A small underwater vehicle has a 100 mm round hull with an acrylic dome at each end. This part holds a dome in place and carries one end of the skid. 400 are needed a year.

- The dome is 95 mm across, with a flange 100 mm across behind it. Sea pressure holds it shut at depth; the part only has to keep it seated at the surface.
- Two M4 tie rods join the front and rear parts. They lie opposite each other, 52.6 mm from the hull's axis, on a line 33° off horizontal, lower on the port side.
- The skid's block meets the face toward the hull, below it. It has two 6-32 threads, 15 mm apart and 52.5 mm below the axis.
- Set down on one end of its skid, the vehicle puts up to 51 N through those screws.
- The camera tilts about an axis level with the flange's front face and looks up to 80° off straight ahead.
- Sea water, and knocks against piers.

The part is flat and every hole runs straight through it, so I laser cut it from 6061 plate, drill it in a jig and hard anodise it against the sea.

The bore is 95.4 mm, which passes the dome with 0.2 mm all round and leaves 2.3 mm of flange under the ring. The outside is 101.5 mm. Two ears of 5 mm radius reach out to the tie rods, and straight flanks run from them into the ring so that the pull doesn't meet a sharp corner.

Below, the ring widens into a foot 45 mm across that reaches 58 mm under the axis and takes the two skid screws in 3.9 mm holes.

Thickness costs view. At 80° the lens axis crosses the bore's radius 47.7 / tan 80° = 8.4 mm ahead of the flange, so 5 mm of plate leaves it 3.4 mm clear.

The part in build123d (millimetres):

```python
"""Dome ring."""

from math import acos, cos, radians, sin
from build123d import *

RING_D, RING_BORE, RING_T, RING_EAR_R = 101.5, 95.4, 5, 5
ROD_D = 4
ROD_CIRCLE_R = 52.6
ROD_ANGLE = -33
ROD_SPOTS = [(s * ROD_CIRCLE_R * cos(radians(ROD_ANGLE)), s * ROD_CIRCLE_R * sin(radians(ROD_ANGLE))) for s in (1, -1)]
FOOT_HALF, FOOT_Z = 22.5, -58
FOOT_SCREWS = [(7.5, -52.5), (-7.5, -52.5)]
FOOT_THREAD = 3.5


def circles(d, spots=((0, 0),), plane=Plane.XY, bore=0):
    with BuildSketch(plane) as sketch:
        with Locations(*spots):
            Circle(d / 2)
            if bore:
                Circle(bore / 2, mode=Mode.SUBTRACT)
    return sketch.sketch


with BuildPart() as part:
    with BuildSketch() as outline:
        Circle(RING_D / 2)
        lean = acos((RING_D / 2 - RING_EAR_R) / ROD_CIRCLE_R)
        flank = [(RING_D / 2 * cos(lean), -RING_D / 2 * sin(lean)), (ROD_CIRCLE_R + RING_EAR_R * cos(lean), -RING_EAR_R * sin(lean))]
        with PolarLocations(0, 2, ROD_ANGLE):
            Polygon(*flank, *[(x, -y) for x, y in flank[::-1]], align=None)
        with Locations(*ROD_SPOTS):
            Circle(RING_EAR_R)
        Polygon((-FOOT_HALF, FOOT_Z), (FOOT_HALF, FOOT_Z), (FOOT_HALF + 5, FOOT_Z + 20), (-FOOT_HALF - 5, FOOT_Z + 20), align=None)
        fillet(outline.vertices().filter_by(lambda v: FOOT_HALF + 1 < abs(v.X) < FOOT_HALF + 5 and v.Y < 0), 8)
        fillet(outline.vertices().group_by(Axis.Y)[0], 3)
        Circle(RING_BORE / 2, mode=Mode.SUBTRACT)
    extrude(amount=RING_T)
    extrude(circles(ROD_D + 0.3, ROD_SPOTS), RING_T, mode=Mode.SUBTRACT)
    extrude(circles(FOOT_THREAD + 0.4, FOOT_SCREWS), RING_T, mode=Mode.SUBTRACT)

result = part.part
```
